A band of light runs along each flank of the robot, behind an opal diffuser. Design the holder for the LED strip.

The strip is self-adhesive, 760 mm long, 12 wide and 4 thick, and gives off 7 W. It must face the diffuser squarely, with its middle 40 mm above the floor sheet and its face at least 18 mm from the diffuser's inside, or the single LEDs show. The holder should also hide most of the works behind it.

Measure inwards from the diffuser's inner face. The floor sheet has two M4 threads 10 mm in, 340 mm to each side of the middle, reached from above. The ceiling is 80 mm above the floor sheet. Pillars stand 39 mm in. There is no load but the strip and the robot's shaking. We build 300 a year.

An angle of thin sheet is enough: the foot takes the screws and the upright takes the strip. I choose 1.5 mm aluminium, laser-cut and bent once. It spreads the strip's 7 W along its length and needs no paint indoors.

The foot points towards the diffuser, on the strip's side, because the threads are there. It is 22 deep, with 4.5 holes 14 mm from the upright's back. With the threads 10 mm in, that back lies 24 mm from the diffuser. Take off 1.5 of sheet and 4 of strip, and the LEDs are 18.5 away. The foot ends 2 mm short of the diffuser.

The upright is 70 high. The strip needs only 46; the rest screens the works, and 10 mm stays free under the ceiling for fitting. The length is the strip's own 760.

The model, in FreeCAD:

```python
"""Side carrier. X runs along the strip from its middle, and z = 0 is the top of the floor sheet.
y = 0 is the upright's back; the diffuser's inner face lies at y = -24."""

import math

import FreeCAD as App
import Part
from FreeCAD import Vector

CARRIER_T = 1.5
CARRIER_H = 70
CARRIER_FOOT = 22
SIDE_STRIP_L = 760
CLEAR = {3: 3.4, 4: 4.5, 5: 5.5, 6: 6.6, 8: 9, 10: 11, 12: 13.5}


def folded(foot, height, t, outer_r, x):
    """The section of a sheet with a foot along -y and an upright along z, its outer faces on y = 0 and z = 0."""
    inner_r = outer_r - t
    mid = math.sqrt(0.5)

    def bend(r):
        return [
            Vector(x, -outer_r, outer_r - r),
            Vector(x, -outer_r + r * mid, outer_r - r * mid),
            Vector(x, -outer_r + r, outer_r),
        ]

    def line(a, b):
        return Part.LineSegment(Vector(x, *a), Vector(x, *b))

    outline = [
        line((-foot, 0), (-outer_r, 0)),
        Part.Arc(*bend(outer_r)),
        line((0, outer_r), (0, height)),
        line((0, height), (-t, height)),
        line((-t, height), (-t, outer_r)),
        Part.Arc(*reversed(bend(inner_r))),
        line((-outer_r, t), (-foot, t)),
        line((-foot, t), (-foot, 0)),
    ]
    return Part.Face(Part.Wire([curve.toShape() for curve in outline]))


def carrier_screws(length):
    return [(side * (length / 2 - 40), -CARRIER_FOOT + 8) for side in (1, -1)]


length = SIDE_STRIP_L

section = folded(CARRIER_FOOT, CARRIER_H, CARRIER_T, 2 * CARRIER_T, -length / 2)
carrier = section.extrude(Vector(length, 0, 0))
holes = [
    Part.makeCylinder(CLEAR[4] / 2, CARRIER_T + 2, Vector(x, y, -1))
    for x, y in carrier_screws(length)
]

result = carrier.cut(holes)
Part.show(result)
```
